This is the upright plate by which a carton fork is fixed to its lifting carriage, a 12 mm aluminium plate 180 mm wide that reaches 185 mm below the fork's top. The fork's 3 mm blade lies over the heel's upper edge and two fork arms stand on its rear face, 82 mm to each side of the middle, all joined to it for good; the carriage's face already has screws 19 mm to each side at 115 and 145 mm below the fork's top, and on one side at 44 mm, 9 and 29 mm down. If the lift stalls under an obstacle, 1.85 kN press the fork down 540 mm behind the carriage's face; the fork must come off and go back at the same height, and 150 are built a year.

The stalled lift tilts the fork about the heel's lower edge with 1.85 x 540 = 1,000 N m. The fixing screws should therefore sit as high as they can.

Two M8 go 25 mm below the fork's top and 30 mm to each side, clear of the screws already there. They pull with about 1,000 / (2 x 0.16) = 3.1 kN each, easy for M8. The blade's welded edge, 22 mm above them, stiffens the plate. Two more M8 at 165 mm down hold the lower end.

Two 8.2 mm holes fit over 8 mm dowels in the carriage. They bring the fork back to its height and take the vertical load, 925 N each.

The heel is 6 mm S355, the same steel as the arms for the sake of the welds. It is laser cut to 180 x 182 mm and tumbled.

The model, in CadQuery:

```python
"""Fork heel, laid flat: y is the height from the fork's top, which lies 3 mm above the heel's upper edge."""

import cadquery as cq

SIDES = (-1, 1)
CLEAR = {3: 3.4, 4: 4.5, 5: 5.5, 6: 6.6, 8: 9, 10: 11}
CARRIAGE_Z = (-185, 115)
HEEL_T = 6
FORK_W = 180
BLADE_T = 3
FORK_BOLTS, FORK_DOWELS = [(s * x, z) for s in SIDES for x, z in ((30, -25), (55, -165))], [(s * 55, -115) for s in SIDES]

result = (
    cq.Workplane("XY")
    .center(0, (CARRIAGE_Z[0] - BLADE_T) / 2)
    .rect(FORK_W, -BLADE_T - CARRIAGE_Z[0])
    .extrude(HEEL_T)
    .edges("|Z")
    .fillet(2)
    .faces(">Z")
    .workplane(origin=(0, 0, 0))
    .pushPoints(FORK_BOLTS)
    .hole(CLEAR[8])
    .pushPoints(FORK_DOWELS)
    .hole(8.2)
)
```
